Each of a buoy's six sounders, a cylinder of 75 mm diameter reaching 64 mm behind its pivot and weighing under 0.5 kg, hangs in one of these and is tilted by hand from 15 to 45° above level. The pivot lies 75 mm above the flat cover, on which two M5 screws stand 46 mm apart under the pivot's line; the sounder's axle and its washers measure 78.6 mm end to end, and an M4 stud at each end clamps the part so that friction holds the aim. It lives in salt spray and sun, and 144 are needed a year.

Two arms and a foot, with clamping faces square to the axle: that is a U folded from one strip. It is laser-cut with its holes from 4 mm 5052, bent twice on a brake, tumbled and painted, so there is no weld and no special tool.

The inside width of 78.6 mm matches axle and washers, so the studs clamp without pulling the legs in. The 4.4 mm pivot holes sit in round ends of 7 mm radius.

The strip's width decides the tilt, because the sounder's tail comes down on the edge of the foot. At 14 mm wide it stops at about 53°. A 40 mm strip would stop it just under the 45° asked for.

Bends of 5 mm inside radius leave the foot flat well past the screw heads. A 50 N knock along the pivot, shared by both legs, gives 25 x 71 / (14 x 4² / 6) = 48 MPa.

CAD program (FreeCAD, mm):

```python
"""Pod bracket."""

import math

import FreeCAD as App
import Part
from FreeCAD import Vector

PIVOT_H = 75
AXLE_L = 77
FRICTION_T = 0.8
BRACKET_W, BRACKET_T, BRACKET_BEND_R = 14, 4, 5
BRACKET_HOLES = 46
PIVOT_HOLE = 4.4
BRACKET_INSIDE = AXLE_L / 2 + FRICTION_T
BRACKET_OUTSIDE = BRACKET_INSIDE + BRACKET_T
CLEARANCE = {3: 3.4, 4: 4.5, 5: 5.5, 6: 6.6, 8: 9, 10: 11}

inside, outside, top = BRACKET_INSIDE, BRACKET_OUTSIDE, PIVOT_H + BRACKET_W / 2
bend_y, bend_z = inside - BRACKET_BEND_R, BRACKET_T + BRACKET_BEND_R  # centre of the bends


def point(y, z):
    return Vector(-BRACKET_W / 2, y, z)


def line(start, end):
    return Part.LineSegment(point(*start), point(*end)).toShape()


def bend(side, radius):
    """A quarter bend between floor and leg, on the side -1 or 1."""
    d = radius * math.sqrt(0.5)
    return Part.Arc(
        point(side * bend_y, bend_z - radius),
        point(side * (bend_y + d), bend_z - d),
        point(side * (bend_y + radius), bend_z),
    ).toShape()


heel_r = BRACKET_BEND_R + BRACKET_T
profile = Part.Wire([
    line((-outside, top), (-outside, bend_z)),
    bend(-1, heel_r),
    line((-bend_y, 0), (bend_y, 0)),
    bend(1, heel_r),
    line((outside, bend_z), (outside, top)),
    line((outside, top), (inside, top)),
    line((inside, top), (inside, bend_z)),
    bend(1, BRACKET_BEND_R),
    line((bend_y, BRACKET_T), (-bend_y, BRACKET_T)),
    bend(-1, BRACKET_BEND_R),
    line((-inside, bend_z), (-inside, top)),
    line((-inside, top), (-outside, top)),
])
bracket = Part.Face(profile).extrude(Vector(BRACKET_W, 0, 0))

# the legs, with round ends
left, right = -BRACKET_W / 2, BRACKET_W / 2
sides = Part.makePolygon([
    Vector(left, -outside, PIVOT_H),
    Vector(left, -outside, 0),
    Vector(right, -outside, 0),
    Vector(right, -outside, PIVOT_H),
])
round_end = Part.Arc(
    Vector(right, -outside, PIVOT_H),
    Vector(0, -outside, top),
    Vector(left, -outside, PIVOT_H),
).toShape()
legs = Part.Face(Part.Wire(sides.Edges + [round_end])).extrude(Vector(0, 2 * outside, 0))
bracket = bracket.common(legs)

holes = [Part.makeCylinder(PIVOT_HOLE / 2, 2 * outside + 2, Vector(0, -outside - 1, PIVOT_H), Vector(0, 1, 0))]
for y in (-BRACKET_HOLES / 2, BRACKET_HOLES / 2):
    holes.append(Part.makeCylinder(CLEARANCE[5] / 2, BRACKET_T + 2, Vector(0, y, -1)))

result = bracket.cut(holes).removeSplitter()
Part.show(result)
```
